Inside a compass that also measures slopes, this arm turns by 90 degrees either way, carries two spirit vials and points to a fixed degree scale, which must be read to 10 minutes of arc. It sits on a flat boss, taken as height zero, and is driven by a 9 mm post with flats 7 mm apart; the scale's face is 0.2 mm below the boss and its one-degree ticks start at 21.1 mm radius. The vials are a tube 5 x 18 mm, square to the zero mark's radius, and a round one 10 x 4 mm, both to be trued by hand and bonded. A rocking lever 3 mm wide crosses overhead, 37 degrees to one side of the zero mark and as low as 3 mm, and a pan of 10.3 mm radius hangs 5.6 mm up. The yearly need is 1,500.

Ten minutes at 21 mm radius is only 0.06 mm, so a plain pointer won't do. Thirteen ticks, 11/6 of a degree apart, make a double vernier: each division is 10 minutes short of two scale degrees.

Parallax would spoil that, so the 1.5 mm plate is bevelled at the ticks, down to 0.4 mm above the scale. The ticks are vees 0.13 mm deep, cut along the slope. They are filled white after anodising, since black ticks on a black arm couldn't be read.

The tube vial lies opposite the zero mark and the round one at 90 degrees, on the side away from the overhead lever. Neither reaches the lever within the 90 degrees of swing. The round vial's cup ends 5.2 mm up, below the pan. The tube's bed is 0.3 mm wider and 2 mm longer than the vial, so that it can be trued before the adhesive sets.

Cup, bed and bevel stand on one plate, so the arm is milled from 6061-T6 and black anodised. Its hole takes the post's flats with 0.1 mm of play.

CAD program (CadQuery, mm):

```python
"""Vernier arm. The boss's face, height zero in the brief, lies at z = 5 here."""

from math import radians, tan
import cadquery as cq

VIAL_D = 5
POST_D = 9
POST_FLATS = 7
BOSS_Z = 5
ARM_T = 1.5
VERNIER_R = 21
ROUND_VIAL = (10, 4)
ROUND_VIAL_X = -15.7
TUBE_VIAL_Y = -17.5
CRADLE_Z = 8.6
VERNIER_W, CUP_D, CUP_Z, CRADLE, CRADLE_PLAY, VEE_DEEP = 13, 12.2, 10.2, (20, 7.5), 0.3, 0.13
BEVEL_R, BEVEL_LAND = 17.5, 0.2
LEAD_TAN = tan(radians(30))  # each flank of a tick's vee stands 30 degrees from upright


def vernier_marks():
    """Angle and inner end of each tick: six divisions span eleven degrees, and read to ten minutes."""
    return [(90 + n * 11 / 6, VERNIER_R - (1.5 if n % 3 else 2.5)) for n in range(-6, 7)]


def bevel_z(r):
    """The vernier is bevelled down to 0.4 above the floor scale, against parallax."""
    return BOSS_Z + BEVEL_LAND + (ARM_T - BEVEL_LAND) * (VERNIER_R - r) / (VERNIER_R - BEVEL_R)


def post_section(d, flats, corner):
    floor = cq.Workplane("XY", origin=(0, 0, BOSS_Z))
    return (
        floor.circle(d / 2).extrude(ARM_T)
        .intersect(floor.rect(flats, 2 * d).extrude(ARM_T))
        .edges("|Z").fillet(corner)
    )


deck, half, past = BOSS_Z + ARM_T, 2 * VEE_DEEP * LEAD_TAN, VERNIER_R + 0.3

base = cq.Workplane("XY", origin=(0, 0, BOSS_Z))
arm = (
    base.center(0, TUBE_VIAL_Y + VERNIER_R).rect(VERNIER_W, 2 * VERNIER_R).extrude(ARM_T)
    .intersect(base.circle(VERNIER_R).extrude(ARM_T))
    .union(base.center(ROUND_VIAL_X / 2, 0).rect(abs(ROUND_VIAL_X), CUP_D).extrude(ARM_T))
    .union(base.center(0, TUBE_VIAL_Y).rect(*CRADLE).extrude(ARM_T))
    .edges("|Z").filter(lambda e: abs(abs(e.Center().x) - VERNIER_W / 2) < 0.01).fillet(2.1)
    .cut(post_section(POST_D + 0.1, POST_FLATS + 0.1, 1.3))
)

bevel = (
    cq.Workplane("XZ")
    .polyline([(BEVEL_R, deck), (past, bevel_z(past)), (past, deck)]).close()
    .revolve(60, (0, 0, 0), (0, 1, 0))
    .rotate((0, 0, 0), (0, 0, 1), 60)
)
arm = arm.cut(bevel)

cup = base.center(ROUND_VIAL_X, 0).circle(CUP_D / 2).extrude(CUP_Z - BOSS_Z)
cup_bore = (
    cq.Workplane("XY", origin=(ROUND_VIAL_X, 0, deck))
    .circle((ROUND_VIAL[0] + 0.1) / 2).extrude(CUP_Z - deck)
)
arm = arm.union(cup).cut(cup_bore)

cradle = cq.Workplane("XY", origin=(0, TUBE_VIAL_Y, deck)).rect(*CRADLE).extrude(CRADLE_Z - deck)
# wider than its vial, which is trued in its bed
bed = (
    cq.Workplane("YZ", origin=(0, TUBE_VIAL_Y, CRADLE_Z))
    .slot2D(CRADLE_PLAY + VIAL_D, VIAL_D).extrude(CRADLE[0] / 2, both=True)
)
arm = arm.union(cradle).cut(bed)

for angle, start in vernier_marks():
    z = bevel_z(start)
    vee = (
        cq.Workplane("YZ", origin=(start, 0, 0))
        .polyline([(0, z - VEE_DEEP), (half, z + VEE_DEEP), (-half, z + VEE_DEEP)]).close()
        .val()
    )
    tick = cq.Solid.extrudeLinear(vee, [], cq.Vector(past - start, 0, bevel_z(past) - z))
    arm = arm.cut(cq.Workplane(obj=tick).rotate((0, 0, 0), (0, 0, 1), angle))

result = arm
```
